We need the beam between the folding hinge and the motor carrier of a quadcopter's arm, 120 a year. Measure along it from the inboard socket's seat.

Both sockets have eight-sided bores, 21.3 mm across flats with 0.3 mm of that for adhesive. The corners are cut 4.3 mm and rounded. The outboard seat is at 178.2 mm. The sockets cover the first 27.5 mm and the last 26 mm. M3 screws cross them horizontally at 15 and 164.2 mm.

Two 3.2 mm leads and one of 2 mm run inside. They enter from below at 6.7 mm, through a bush 10 mm across.

The rotor's axis is at 204.2 mm and lifts 45 N at most. Keep the mass low, but remember that the shop can't drill carbon fibre.

The worst bending is where the beam leaves the inboard socket: 45 N x (204.2 - 27.5) mm = 8 N m. Carbon would be lighter, but this piece needs cross holes, so I saw it from drawn eight-sided 6063-T6 tube and drill it in a jig.

It is 21 mm across flats with a 1 mm wall. The section modulus is about 380 mm³, which gives 21 MPa, and the mass is about 33 g. The flats key the motor carrier upright, and the hollow leaves 19 mm for leads and fittings.

The length is 178.2 mm, seat to seat. Two 3.4 mm cross holes take the screws, and a 10.8 mm hole through the lower wall clears the bush. All three lie inside the sockets, so the free span, with its highest stress, has no hole.

CAD program (CadQuery, mm):

```python
"""Arm tube."""

import math
import cadquery as cq

CLEAR = {2: 2.4, 2.5: 2.9, 3: 3.4, 4: 4.5}
LINER_CLEAR = 10.8  # where a liner goes on through a second piece
DIHEDRAL = 6
ARM_REACH = 206  # pivot to motor, in plan
ARM_RISE = 15
TUBE_AF, TUBE_WALL, TUBE_CHAMFER, TUBE_R = 21, 1, 4.2, 5
KNUCKLE_SEAT = 4.5
KNUCKLE_SCREW = 19.5
LEAD_HOLE_X = 11.2
ARM_LENGTH = (ARM_REACH + ARM_RISE * math.sin(math.radians(DIHEDRAL))) / math.cos(math.radians(DIHEDRAL))
SHOE_SEAT = -26
SHOE_SCREW = -40
TUBE_L = ARM_LENGTH + SHOE_SEAT - KNUCKLE_SEAT
TUBE_SCREWS = (KNUCKLE_SCREW - KNUCKLE_SEAT, TUBE_L - SHOE_SEAT + SHOE_SCREW)

tube = (
    cq.Workplane("YZ")
    .rect(TUBE_AF, TUBE_AF)
    .extrude(TUBE_L)
    .edges("|X")
    .chamfer(TUBE_CHAMFER)
    .edges("|X")
    .fillet(TUBE_R)
    .faces("<X or >X")
    .shell(-TUBE_WALL)
)

screw_holes = (
    cq.Workplane("XZ")
    .pushPoints([(x, 0) for x in TUBE_SCREWS])
    .circle(CLEAR[3] / 2)
    .extrude(TUBE_AF, both=True)
)
lead_hole = (
    cq.Workplane("XY")
    .center(LEAD_HOLE_X - KNUCKLE_SEAT, 0)
    .circle(LINER_CLEAR / 2)
    .extrude(-TUBE_AF)
)

result = tube.cut(screw_holes).cut(lead_hole)
```
